Inside a small gearbox, a brass idler wheel needs a fixed axle. The idler has a 3.5 mm bore and is 9.4 mm long; its teeth are centred 10 mm from the face of an upright steel flange 2.66 mm thick, and its free end is 11 mm from that face. The axle's line leans 4.5 degrees from square to the flange. Between flange and idler stands a thin case wall with a 3.9 mm hole. If the gears jam, two meshes push the idler the same way with 26 N each. There is 3 mm of room past the idler's free end once the gearbox is closed. The axle goes in from that side before then, while the top is open and 30 mm is clear. Make 200 a year.

The stud carries 52 N on a 10 mm overhang, 520 N·mm. At the flange its 3 mm section sees 520/2.65 = 196 MPa, which cold-drawn free-cutting steel takes, and that steel turns cleanly in one chucking.

It is one stepped pin with three jobs. The 3 mm end, 2.8 mm long, is knurled and pressed into the flange, so no nut is needed behind it. The journal is 3.45 mm, which gives the idler 0.05 mm of running play and passes the case wall freely. Its shoulder stops the pin against the flange; because of the 4.5 degree lean it touches at one edge, so I set the shoulder 0.14 mm short of the face on the centre line. At the free end a 4.8 mm head, 0.9 mm thick, keeps the idler on with 0.1 mm of clearance. The whole stud is 14.7 mm long.

The model, in CadQuery:

```python
"""Idler stud. The origin is the middle of the idler's teeth, on the axle's line; z runs toward the free end, and the flange's face is at z = -10."""

from math import acos, cos, degrees, radians, sin
import cadquery as cq

BRASS = 1.21
RUN = 0.05
PRESS = 0.02
END_PLAY = 0.1
MODULE = 0.5
SLEEVE_TEETH, LAY_TEETH = 40, 36
PINION_TEETH = 20
IDLER_TEETH = 24
LAY_WORM_D = 6.5  # pitch diameter
RISE = 4.5
CASE_AF = 43
TRAIN_Z = -10.8
IDLER_BORE = 3.5
LAY_X = (SLEEVE_TEETH * MODULE + LAY_WORM_D) / 2
LAY_APART = (PINION_TEETH + 2 * IDLER_TEETH + LAY_TEETH) * MODULE / 2
LAY_ANGLE = degrees(acos(LAY_X / LAY_APART))
IDLER_APART = (PINION_TEETH + IDLER_TEETH) * MODULE / 2


def stepped(start, *steps, lead_in=0.2):
    """Revolves a shaft of (diameter, end) steps, chamfered at both ends."""
    points = [(0, start)]
    for d, end in steps:
        points += [(d / 2, points[-1][1]), (d / 2, end)]
    r0, r1 = points[1][0], points[-1][0]
    return (
        cq.Workplane("XZ")
        .polyline([(0, start), (r0 - lead_in, start), (r0, start + lead_in), *points[2:-1], (r1, end - lead_in), (r1 - lead_in, end), (0, end)])
        .close()
        .revolve(360, (0, 0, 0), (0, 1, 0))
    )


# From the gearbox's middle to the middle of the idler's teeth, square to the flange
IDLER_Y = IDLER_APART * sin(radians(LAY_ANGLE)) * sin(radians(RISE)) - TRAIN_Z * cos(radians(RISE))
IDLER_HUB = (CASE_AF / 2 - BRASS - IDLER_Y) - 0.4

result = stepped(-IDLER_HUB - 4.3, (3 + PRESS, -IDLER_HUB - 1.5), (IDLER_BORE - RUN, 1 + END_PLAY), (4.8, 2))
```
